A steel kiosk for a package substation is lifted by four flat straps, one near each corner. This part passes the pull of a strap into the base frame.

- The base is a channel lying on its side, open outward: 59 mm between flanges, 32 mm from the flange edges to the web.
- The strap, 70 × 10 mm, hangs across the mouth with its back against the flange edges. It has two 17.5 mm holes for M16 × 40 bolts, on its centreline, 16.5 mm above and below the channel's mid-height.
- Worst pull on one strap: 32 kN, upward.
- Bolts go in from outside only. The web stays undrilled.
- Strap and base belong to separate weldments, whose holes don't line up to a bolt's clearance.
- Along the channel, 38 mm is free towards its end and 60 mm the other way, from the strap's centreline.
- Outdoor use; 240 a year.

The strap lies 32 mm in front of the nearest metal that could hold a thread, so the channel's mouth needs a solid filling there. A piece of S235 flat bar does this: it is sawn to length and welded in.

It is 59 mm high and 32 mm deep, which fills the channel from flange to flange and from web to mouth. The strap then lies flat on it, and the pull goes into both flanges. Its 70 mm width backs the whole strap.

Two M16 threads, 33 mm apart, are tapped through the strap's own holes once the block is welded, because holes made beforehand would miss. The web then closes their far end, so they are blind. A 14 mm drill has a point 4.2 mm long, and leaves at most 27.8 mm of full bore in front of the web. A 40 mm bolt passes 10 mm of strap and needs 30 mm in the block, so it would bottom before it clamps the strap.

The holes therefore have 27 mm of full bore and 22 mm of full thread. They are drilled against a stop, as the drill's point ends 0.8 mm short of the web, and finished with a bottoming tap. The kiosk's designer is asked for M16 × 30 bolts in place of the M16 × 40. These have 20 mm in the block and end 12 mm short of the web. At 16 kN a bolt, bearing is 16,000/(16 × 20) = 50 MPa.

The model, in build123d:

```python
"""Strap block."""

from functools import cache
from build123d import *

BASE_Z, CHANNEL_H, CHANNEL_W, CHANNEL_T = 115, 75, 40, 8
STRAP_W = 70
STRAP_BOLT_ZS = (136, 169)
BOLT_TAPPED, BOLT_DRILLED = 22, 27  # full depths; the drill's point, not drawn, goes 4.2 deeper and stops short of the web
CUT = Mode.SUBTRACT
ORIGIN = ((0, 0),)
X, Y, Z = Vector(1, 0, 0), Vector(0, 1, 0), Vector(0, 0, 1)


def prism(axis, span, sketch, mode=Mode.ADD, centres=ORIGIN):
    plane, way = {"X": (Plane.YZ, X), "Y": (Plane.XZ, Y), "Z": (Plane.XY, Z)}[axis]
    start = Pos(way * min(span)) * plane.location
    faces = [face.moved(start * Pos(*at)) for face in sketch.faces() for at in centres]
    extrude(faces, max(span) - min(span), dir=way, mode=mode)


def pad(axis, span, size, centres=ORIGIN, r=0, mode=Mode.ADD):
    with BuildSketch() as sketch:
        RectangleRounded(*size, r) if r else Rectangle(*size)
    prism(axis, span, sketch.sketch, mode, centres)


def boss(axis, span, d, centres=ORIGIN, mode=Mode.ADD):
    with BuildSketch() as sketch:
        Circle(d / 2)
    prism(axis, span, sketch.sketch, mode, centres)


def holes(axis, span, d, centres=ORIGIN):
    boss(axis, span, d, centres, CUT)


@cache
def make_strap_block():
    with BuildPart() as part:
        pad("Y", (0, CHANNEL_W - CHANNEL_T), (STRAP_W, CHANNEL_H - 2 * CHANNEL_T))
        for d, deep in ((14, BOLT_DRILLED), (16, BOLT_TAPPED)):  # core and thread of M16, from the mouth
            holes("Y", (0, deep), d, [(0, z - BASE_Z - CHANNEL_H / 2) for z in STRAP_BOLT_ZS])
    return part.part


result = make_strap_block()
```
